This shaft drives the chip conveyor of a lathe from its upper end. Positions count from the conveyor's middle, along the shaft.

- Two chain wheels sit at ±339. Their bores are hexagonal, 32.3 across flats.
- The casing's side plates, from 370 to 373 on both sides, have holes of 40. The shaft goes in lengthwise, through them and the wheels.
- Plain flanged bushes follow, bore 30, from 373 to 391.
- On the right a gear motor is pushed on: hollow shaft of bore 30, from 398 to 484, with a fixed key 8 wide from 420 to 480, which reaches 4 into the shaft.
- Torque: 180 N m, at peak 270. Speed: 5 rpm.
- Wet chips and coolant inside the casing.
- 60 are needed a year.

I start from hexagonal bar, 32 across flats, in S355. The hexagon drives both chain wheels without keys, and the steel can be welded to them. Its corners measure 37, so the bar passes the 40 holes in the casing.

Only the ends are turned, to 29.96 for the bushes. The hexagon stops at 372.5 on each side. These shoulders keep the shaft in place between the bushes, with 0.5 of play at either end. On the left the journal ends flush with the bush's flange at 391; on the right it runs to 484, through the whole hollow shaft.

The keyway is 8 wide and 4 deep. It starts at 414 and is open at the end, so the motor with its fixed key slides straight on. This is the weakest place. Counting only the 26 of core under the keyway, 16 x 270,000 / (π x 26³) = 78 MPa in torsion, which S355 bears easily.

The model, in FreeCAD:

```python
"""Chip head shaft."""

import math
import FreeCAD as App
import Part
from FreeCAD import Vector

T_FRAME = 3
CHIP_X = 370
CHIP_SHAFT = 30
CHIP_HEX = 32
CHIP_HUB_T = 15

CHIP_JOURNAL, CHIP_KEY = CHIP_SHAFT - 0.04, (8, 4)
CHIP_SHAFT_END = CHIP_X + T_FRAME + CHIP_HUB_T + 96

shoulder = CHIP_X + T_FRAME - 0.5
start = -CHIP_X - T_FRAME - CHIP_HUB_T - 3

# Hexagon between the shoulders, with a corner on +x
r = CHIP_HEX / 2 / math.cos(math.pi / 6)
corners = [Vector(r * math.cos(math.radians(a)), r * math.sin(math.radians(a)), -shoulder) for a in range(0, 360, 60)]
hexagon = Part.Face(Part.makePolygon(corners + corners[:1])).extrude(Vector(0, 0, 2 * shoulder))

# Round shaft with chamfered ends
journal = Part.makeCylinder(CHIP_JOURNAL / 2, CHIP_SHAFT_END - start, Vector(0, 0, start))
journal = journal.makeChamfer(1, [e for e in journal.Edges if isinstance(e.Curve, Part.Circle)])

shaft = hexagon.fuse(journal).removeSplitter()

# keyed shaft 30
half = CHIP_KEY[0] / 2
x = CHIP_SHAFT / 2 - CHIP_KEY[1]
bottom, top = CHIP_SHAFT_END - 70, CHIP_SHAFT_END + 10
a, b = Vector(x, -half, bottom + half), Vector(x, half, bottom + half)
c, d = Vector(x, half, top), Vector(x, -half, top)
keyway = Part.Wire([
    Part.Arc(a, Vector(x, 0, bottom), b).toShape(),
    Part.LineSegment(b, c).toShape(),
    Part.LineSegment(c, d).toShape(),
    Part.LineSegment(d, a).toShape(),
])
shaft = shaft.cut(Part.Face(keyway).extrude(Vector(CHIP_SHAFT - x, 0, 0)))

result = shaft.removeSplitter()
Part.show(result)
```
